In a desk globe, a 127 mm ball spins on a fixed 4 mm axle. This piece holds both ends of the axle and carries a latitude scale, read from either side to 3 degrees. Along the axle from its midpoint, the ball's centre lies 1.7 mm north, its north hub ends at 66.5 mm, and a spacer with a 6.6 mm socket, 2.9 mm deep, sits at 67.5 mm south. Cap nuts with 8.4 mm collars bear at 79.5 mm each way and spring the ends in by 0.5 mm. The axle leans 23 degrees, north towards this piece's side. A 12 mm post grips the piece in a 4.3 mm slot, its floor 80 mm below the midpoint and 7 mm to that side, with an M3 screw crossing 5.5 mm above the floor. A hand may press the ball down with 100 N. Yearly: 20,000, brass-coloured.

A half ring holds both poles and leaves the rest of the map open. Die-cast zinc suits it, because thick ends and scale come out of one die; it is then plated with brass and lacquered.

The band runs from 68.2 to 79.5 mm radius, 3 mm clear of the ball at the north, and is 4 mm thick to fit the slot. Its ends swell to 12 x 8 mm, which leaves 1.9 mm of metal beside each 4.2 mm bore, and 1.5 mm under the tick that crosses each end at 90 degrees. A 6.4 mm spigot, 2.5 mm high, centres the spacer.

Springing the ends in by 0.5 mm takes about 31 N and stresses the band to 34 MPa at a full-width tick. The hand adds about 40 near the post; zinc yields at about 200.

An 11 mm flat stands on the slot's floor and sets the lean. V-grooves 0.4 mm deep on both faces, every 1⅔ degrees, and edges sloped 3 degrees release from the die.

The part in FreeCAD (millimetres):

```python
"""Meridian. The axle lies along z, the arc on its -x side."""

import FreeCAD as App
import Part
from FreeCAD import Vector
from math import atan2, cos, pi, radians, sin, sqrt, tan

TILT = 23  # of the axle from upright
LEAD_IN = 0.5  # at the mouths that the axle enters
DRAFT = 1.5
ARC_IN, ARC_OUT = 68.2, 79.5
ARC_T, EYE_T = 4, 8
EYE_W, EYE_BLEND = 12, 4
EYE_IN = ARC_IN - 0.7
EYE_HOLE = 4.2
SPIGOT_D, SPIGOT_H = 6.4, 2.5  # on the south eye, inside the spacer
TICK_STEP, TICKS_EACH_WAY = 10 / 6, 56
TICK_LENGTHS = (ARC_OUT - ARC_IN + 1, 4.5, 4.5, 6, 4.5, 4.5)  # in each ten degrees; the first runs right across
TICK_DEPTH, TICK_VEE = 0.4, [(0, 0), (1.4, -0.95), (1.4, 0.95)]  # the groove's section, from its root outward
OFFSET = 7  # from the post to the meridian's centre
FOOT_W, FOOT_DROP = 11, ARC_OUT + 0.5  # the flat that stands in the post
SLOT_Z = 12
SCREW_D = 3
SCREW_Z = 17.5
FOOT = App.Placement(  # where the post meets the meridian
    Vector(0, 0, 0), App.Rotation(Vector(0, 1, 0), TILT)
) * App.Placement(Vector(-OFFSET, 0, -FOOT_DROP), App.Rotation())


def tick_planes(k):
    """Square to the k-th tick from the equator, at the root of its groove on each face."""
    latitude = radians(k * TICK_STEP)
    out = Vector(-cos(latitude), 0, sin(latitude))
    off_axle = (ARC_IN + min(TICK_LENGTHS) / 2) * cos(latitude)
    thickness = max(ARC_T, EYE_T * sqrt(max(0, 1 - (2 * off_axle / EYE_W) ** 2)))
    for side in (Vector(0, -1, 0), Vector(0, 1, 0)):  # the back has the same scale
        yield out * (ARC_IN - 1) + side * (thickness / 2 - TICK_DEPTH), side, out


def eye_blend():
    """The ellipse's parameter where the blend touches it, and the blend's centre, for the +x +y quarter."""
    low, high = 0, radians(90)
    for _ in range(60):
        t = (low + high) / 2
        normal = Vector(EYE_T * cos(t), EYE_W * sin(t), 0).normalize()
        centre = Vector(EYE_W / 2 * cos(t), EYE_T / 2 * sin(t), 0) + normal * EYE_BLEND
        if centre.y < ARC_T / 2 + EYE_BLEND:
            low = t
        else:
            high = t
    return t, centre


lean = ARC_T / 2 * tan(radians(2 * DRAFT))
section = Part.Face(
    Part.makePolygon(
        [
            Vector(0, 0, ARC_IN),
            Vector(0, ARC_T / 2, ARC_IN + lean),
            Vector(0, ARC_T / 2, ARC_OUT - lean),
            Vector(0, 0, ARC_OUT),
            Vector(0, -ARC_T / 2, ARC_OUT - lean),
            Vector(0, -ARC_T / 2, ARC_IN + lean),
            Vector(0, 0, ARC_IN),
        ]
    )
)
section.rotate(Vector(0, 0, 0), Vector(0, 1, 0), -2)
meridian = section.revolve(Vector(0, 0, 0), Vector(0, -1, 0), 176)

# the ends swell into eyes
neck, centre = eye_blend()
bearing = atan2(EYE_W * sin(neck), EYE_T * cos(neck))  # of the ellipse's normal at the neck
up = Vector(0, 0, 1)
ellipse = Part.Ellipse(Vector(0, 0, 0), EYE_W / 2, EYE_T / 2)
back = -EYE_W / 2 - 1
outline = [
    Part.LineSegment(Vector(back, -ARC_T / 2, 0), Vector(-centre.x, -ARC_T / 2, 0)),
    Part.ArcOfCircle(Part.Circle(Vector(-centre.x, -centre.y, 0), up, EYE_BLEND), bearing, pi / 2),
    Part.ArcOfEllipse(ellipse, pi + neck, 2 * pi),
    Part.ArcOfEllipse(ellipse, 0, pi - neck),
    Part.ArcOfCircle(Part.Circle(Vector(-centre.x, centre.y, 0), up, EYE_BLEND), 3 * pi / 2, 2 * pi - bearing),
    Part.LineSegment(Vector(-centre.x, ARC_T / 2, 0), Vector(back, ARC_T / 2, 0)),
    Part.LineSegment(Vector(back, ARC_T / 2, 0), Vector(back, -ARC_T / 2, 0)),
]
eye = Part.Face(Part.Wire([curve.toShape() for curve in outline])).extrude(Vector(0, 0, ARC_OUT - EYE_IN))
for z in (EYE_IN, -ARC_OUT):
    meridian = meridian.fuse(eye.translated(Vector(0, 0, z)))
meridian = meridian.fuse(Part.makeCylinder(SPIGOT_D / 2, SPIGOT_H, Vector(0, 0, -EYE_IN)))
for end in (1, -1):
    mouth, inward = Vector(0, 0, end * ARC_OUT), Vector(0, 0, -end)
    mouth_r = EYE_HOLE / 2 + LEAD_IN
    meridian = meridian.cut(Part.makeCylinder(EYE_HOLE / 2, ARC_OUT, mouth, inward))
    meridian = meridian.cut(Part.makeCone(mouth_r, 0, mouth_r, mouth, inward))

# foot
foot = Part.makeBox(FOOT_W, ARC_T, 3, Vector(-FOOT_W / 2, -ARC_T / 2, 0))
foot.Placement = FOOT
meridian = meridian.fuse(foot).removeSplitter()
# tapped M3
screw = Part.makeCylinder(SCREW_D / 2, 2 * ARC_T, Vector(0, -ARC_T, SCREW_Z - SLOT_Z), Vector(0, 1, 0))
screw.Placement = FOOT
meridian = meridian.cut(screw)

# V-grooved ticks
ticks = []
for k in range(-TICKS_EACH_WAY, TICKS_EACH_WAY + 1):
    length = TICK_LENGTHS[k % len(TICK_LENGTHS)]
    for root, side, out in tick_planes(k):
        across = out.cross(side)
        vee = [root + side * x + across * y for x, y in TICK_VEE]
        ticks.append(Part.Face(Part.makePolygon(vee + vee[:1])).extrude(out * (length + 1)))
meridian = meridian.cut(ticks)

result = meridian
Part.show(result)
```
